A wire-mesh basket for wet litter hangs by its rim on two rails. This bar closes the rim at one end and carries two of the basket's corners. With two for each basket, we need 400 a year.

Datum: the middle of the bar's length, at its underside.
- Corner uprights, 12 mm square stainless tube, are welded under it 226 mm to each side.
- The rim's lengthwise bars, of the same tube, are welded to its side at 226 and 269 mm.
- The rails bear from below, 265 mm to each side.
- Load: basket and litter weigh 570 N, a quarter at each corner. Allow double for uneven litter.
- The rim passes fixed walls 305 mm to each side. Keep 25 mm for fingers, after 5 mm of sideways play.
- Wet all day in fresh water, and knocked about ashore.

The walls set the length: 305 less 25 and 5 leaves 275 mm to each side, so the bar is 550 mm long. Its ends then lie flush with the outer lengthwise bars, which are centred at 269 mm and 12 mm wide.

Each corner hangs 39 mm inside its rail. At double load that is 285 N x 39 mm = 11.1 N m. A 12 x 12 x 1 mm tube with 1.5 mm outer corners has a section modulus of 140 mm³, so the stress is about 80 MPa, two fifths of what 304 stainless bears before it yields. The same tube as the neighbours also gives flush faces and equal walls at every weld.

Stainless keeps a 1 mm wall sound in water even where knocks chip the coating. The bar is sawn square from stock with 1.5 mm outer corners. It has no holes, since everything on it is welded, and is powder coated with the finished basket.

The part in OpenSCAD (millimetres):

```openscad
// Basket rim bar. It runs along z from the middle of one end, with y up; the brief's datum lies at (0, -6, 275).

$fn = 96;

BASKET_RIM = 275;  // its rim passes the fixed walls at 30
BAR = 12;
BAR_WALL = 1;

corner = 1.5 * BAR_WALL;
length = 2 * BASKET_RIM;
eps = 0.01;

module rounded_square(size, r) {
    offset(r = r)
        square(size - 2 * r, center = true);
}

difference() {
    linear_extrude(height = length)
        rounded_square(BAR, corner);
    translate([0, 0, -eps])
        linear_extrude(height = length + 2 * eps)
            rounded_square(BAR - 2 * BAR_WALL, corner - BAR_WALL);
}
```
